Please draw the removable cover for the large opening in each side of a machine's base. One design should fit left and right, so we need 50 a year.

The opening is 490 mm wide and 925 mm high, between two posts and two rails of 40 × 40 mm. Both posts have a T-slot facing the opening, centred 20 mm behind their outer faces.

The water parts behind the left cover are serviced yearly, and one person takes the cover off. With the front doors open, a key reaches the cover's front edge from inside. The rear edge is out of reach. No screw may show outside.

There is mains equipment inside, so the cover needs a connection for an earth wire with an M5 ring, and this may not mark the visible face. The cover carries only its own weight. It stands indoors and gets wiped.

A cover that one person removes from the front can't have screws at the rear. So its rear flange hooks over three M5 pegs in the post's slot, and only the front flange is screwed, from inside.

It is a tray of 1.5 mm DC01 steel, laser-cut, folded and powder-coated against rust. At 488 × 923 mm it leaves a gap of 1 mm all round. Four flanges 30 mm deep stiffen the large face. The weight is about 0.53 m² × 1.5 mm × 7.85 = 6.2 kg.

Each upright flange has three 5.5 mm holes, one at mid-height and one 60 mm from each end of the panel. They lie 19 mm behind the face. As the face sits 1 mm inside the posts, they meet the middle of the slots. Both flanges have the same holes, so one panel fits either side.

The earth stud is pressed into a 5 mm hole in the lower flange, where it leaves no mark on the face. It goes in before the coating. Its thread and a spot 12 mm wide round it, on the inside, are masked, because powder insulates and the wire's ring must lie on bare steel.

The model, in CadQuery:

```python
"""Side panel. Hooks over three pegs at the rear; with the three screws just behind the door undone, it swings out and comes off."""

import cadquery as cq

CLEAR = {3: 3.4, 4: 4.5, 5: 5.5, 6: 6.6, 8: 9, 10: 11}
DEPTH = 760
TOWER_DEPTH = 230
BAR = 40
HALF = BAR / 2
FRAME_Z = 80
DECK_Z = 1085
TOWER_Y = DEPTH - TOWER_DEPTH
POST_L = DECK_Z - FRAME_Z
MID_POST_L = POST_L - 2 * BAR
SHEET = 1.5
PANEL_FLANGE = 30
PANEL_SINK = 1
PANEL_GAP = 1
SIDE_PANEL = (TOWER_Y - BAR - 2 * PANEL_GAP, MID_POST_L - 2 * PANEL_GAP, 3)


def fold(plane, across, thickness, width):
    """Sheet bent up at both sides, with inside radii of one thickness."""
    edge = across / 2
    bend = 2 * thickness
    return (
        cq.Workplane(plane)
        .moveTo(-edge, PANEL_FLANGE)
        .lineTo(-edge, bend)
        .tangentArcPoint((bend, -bend))
        .lineTo(edge - bend, 0)
        .tangentArcPoint((bend, bend))
        .lineTo(edge, PANEL_FLANGE)
        .lineTo(edge - thickness, PANEL_FLANGE)
        .lineTo(edge - thickness, bend)
        .tangentArcPoint((-thickness, -thickness))
        .lineTo(-edge + bend, thickness)
        .tangentArcPoint((-thickness, thickness))
        .lineTo(-edge + thickness, PANEL_FLANGE)
        .close()
        .extrude(width / 2, both=True)
    )


def tray(width, height):
    """A sheet with its outer face on z = 0 and four flanges folded up; the corners are relieved."""
    relief = 4 * SHEET + 1
    return fold("XZ", width, SHEET, height - relief).union(fold("YZ", height, SHEET, width - relief))


def panel_fixings(panel):
    """Holes through the upright flanges, where they meet the posts' slots."""
    width, height, rows = panel
    span = height - 120
    return (
        cq.Workplane("YZ")
        .pushPoints([(span * (k / (rows - 1) - 0.5), HALF - PANEL_SINK) for k in range(rows)])
        .circle(CLEAR[5] / 2)
        .extrude(width / 2 + PANEL_GAP, both=True)
    )


def flange_stud(panel):
    """The earth stud stands in the lower flange, where it doesn't mark the face."""
    return (
        cq.Workplane("XZ", origin=(0, -panel[1] / 2, HALF - PANEL_SINK))
        .circle(5 / 2)
        .extrude(-SHEET)
    )


panel = tray(*SIDE_PANEL[:2]).cut(panel_fixings(SIDE_PANEL)).cut(flange_stud(SIDE_PANEL))

result = panel
```
